A servo motor's rotor is balanced by adding putty at both ends. Design the ring that holds the putty; the same ring serves each end, 24,000 a year in all.

It sits on a steel shaft seat of 45.06 mm, against the end of a lamination stack 87 mm across. At the front it also fills the 5 mm between the stack and a 50 mm shaft collar, and so sets the stack's place. Magnets are slid onto the stack from the ends after the rings are on, so nothing may stand out beyond the stack's diameter. The rotor turns at up to 3000 rpm and may run 100 K above room temperature. The ring must not come loose, nor lead the magnets' field round the end.

Aluminium is non-magnetic and light, and a plain ring turns quickly from tube. Its weakness is heat: on a steel shaft the bore opens by 45 x 11.5e-6 x 100 = 0.05 mm more than the seat. I therefore bore it to 44.97 mm, a press fit of 0.09, which leaves about 0.04 mm of grip when hot.

The thickness is the 5 mm between collar and stack. The outside is 86 mm, half a millimetre below the stack all round, so the magnets slide over it.

Ten through holes of 6 mm on a 72 mm circle take the putty. They lie far out, where a little mass corrects most, and every 36 degrees, so any direction can be made up from two neighbours. The edges of the bore and the outside have 0.5 mm chamfers, which also start the press fit.

CAD program (CadQuery, mm):

```python
"""Balance ring."""

import cadquery as cq

LEAD = 0.5  # lead-in chamfers
CORE_BORE = 45
CORE_FIT = 0.06
BALANCE_FIT = 0.09
POLES = 10
BALANCE_D, BALANCE_T, BALANCE_HOLE, BALANCE_PCD = 86, 5, 6, 72
BALANCE_BORE = CORE_BORE + CORE_FIT - BALANCE_FIT

result = (
    cq.Workplane("XY")
    .circle(BALANCE_D / 2)
    .circle(BALANCE_BORE / 2)
    .extrude(BALANCE_T)
    .edges("%CIRCLE")
    .chamfer(LEAD)
    .faces(">Z")
    .workplane()
    .polarArray(BALANCE_PCD / 2, 0, 360, POLES)
    .hole(BALANCE_HOLE)
)
```
